Melt water must stay out of the electronics case of a warehouse shuttle that works from -15 to 45 °C, and this part seals the case's lid. The case opening is 104 x 156 mm with 8.5 mm corners; around it runs a ledge 4.5 mm wide, sunk 2 mm below the rim, and the flat lid is screwed down by eight M3 screws outside the ledge until it seats on the rim, metal to metal. The lid is opened now and then for service, and 300 seals are needed a year.

The lid stops on metal, so the gap is always 2 mm and the screws cannot crush the seal. That suits a soft foam, which needs little force from small M3 screws and a thin lid. I take closed-cell EPDM, which does not soak up water and stays soft in the cold.

At 3 mm thick it is squeezed by a third, enough to take up a slightly bowed lid.

The ring is 4.3 mm wide, 0.2 less than the ledge, so it drops in without curling. Its inner edge follows the opening at 104 x 156, and its outer edge is 112.6 x 164.6. It lies wholly inside the screws, so it needs no holes that could leak.

It is laser-cut from sheet in one piece. There is no joint in the ring, and no cutting die to buy.

The model, in build123d:

```python
"""Controller gasket. Closed-cell EPDM on a ledge inside the screws; the lid seats on metal and squeezes it by a third."""

from build123d import *

CONTROLLER_SIZE = (128, 180, 40)
CONTROLLER_WALL = 12
GASKET_T = 3
LEDGE = 4.5


def window(middle, size, radius):
    with BuildSketch() as sketch:
        with Locations(middle):
            RectangleRounded(*size, radius) if radius else Rectangle(*size)
    return sketch.sketch


def pad(sketch, z0, z1, plane=Plane.XY, mode=Mode.ADD):
    extrude(plane.offset(z0) * sketch, z1 - z0, dir=plane.z_dir, mode=mode)


def pocket(sketch, z0, z1, plane=Plane.XY):
    pad(sketch, z0, z1, plane, Mode.SUBTRACT)


def controller_room(wider=0):
    return window((0, 0), [s - 2 * (CONTROLLER_WALL - wider) for s in CONTROLLER_SIZE[:2]], 8.5 + wider)


with BuildPart() as part:
    pad(controller_room(LEDGE - 0.2), 0, GASKET_T)
    pocket(controller_room(), 0, GASKET_T)

result = part.part
```
